When a prosthetic finger is pushed shut from outside, its drive spindle is forced back towards a delicate gearmotor. This part must take that force into the aluminium base instead.

- The spindle ends in a steel hub, 8 mm in diameter with a 0.3 mm chamfer; its 3 mm bore is chamfered to 3.4 mm. It turns at 800 rpm and rubs on this part whenever the finger opens.
- The motor's 3 mm shaft passes through the middle.
- Between the hub and the motor's nose there are 2.2 mm.
- It goes in from the motor's side, through the 10 mm bore that then takes the motor's nose.
- Force: 960 N towards the motor, none of it on the motor.
- The spindle's end play must be adjustable to about 0.05 mm, and stay so.
- Greased for life.
- 600 a year.

Adjustment to 0.05 mm in so short a space suggests a fine thread. An M10 × 0.5 plug is screwed down on the hub and backed off a tenth of a turn, which gives just that play. Threadlocker keeps it there. M10 is also the largest thread that goes in through the motor's bore.

It is turned from phosphor bronze, since it is a plain thrust bearing as well as a screw. Under 960 N the hub presses on about 32 mm², or 30 MPa. The plug is 2 mm thick, with nearly three full turns of thread between its chamfers, and stays 0.15 mm clear of the motor's nose.

The 3.2 mm bore lets the shaft through without touching. Two 1.2 mm holes, 6.4 mm apart, take a pin spanner; they open on the running face and hold grease there.

CAD program (FreeCAD, mm):

```python
"""Thrust plug."""

import FreeCAD as App
import Part
from FreeCAD import Vector

LEAD_IN = 0.3
PLUG_D = 10
PLUG_L = 2
PLUG_BORE = 3.2
PLUG_HOLES, PLUG_HOLE_D = [(-3.2, 0), (3.2, 0)], 1.2  # for its spanner; they also hold grease

# it leads the screw's thrust into the base, not into the motor, when the finger is pushed shut
plug = Part.makeCylinder(PLUG_D / 2, PLUG_L)
plug = plug.makeChamfer(LEAD_IN, [e for e in plug.Edges if isinstance(e.Curve, Part.Circle)])
plug = plug.cut(Part.makeCylinder(PLUG_BORE / 2, PLUG_L))
for x, y in PLUG_HOLES:
    plug = plug.cut(Part.makeCylinder(PLUG_HOLE_D / 2, PLUG_L, Vector(x, y, 0)))

result = plug
Part.show(result)
```
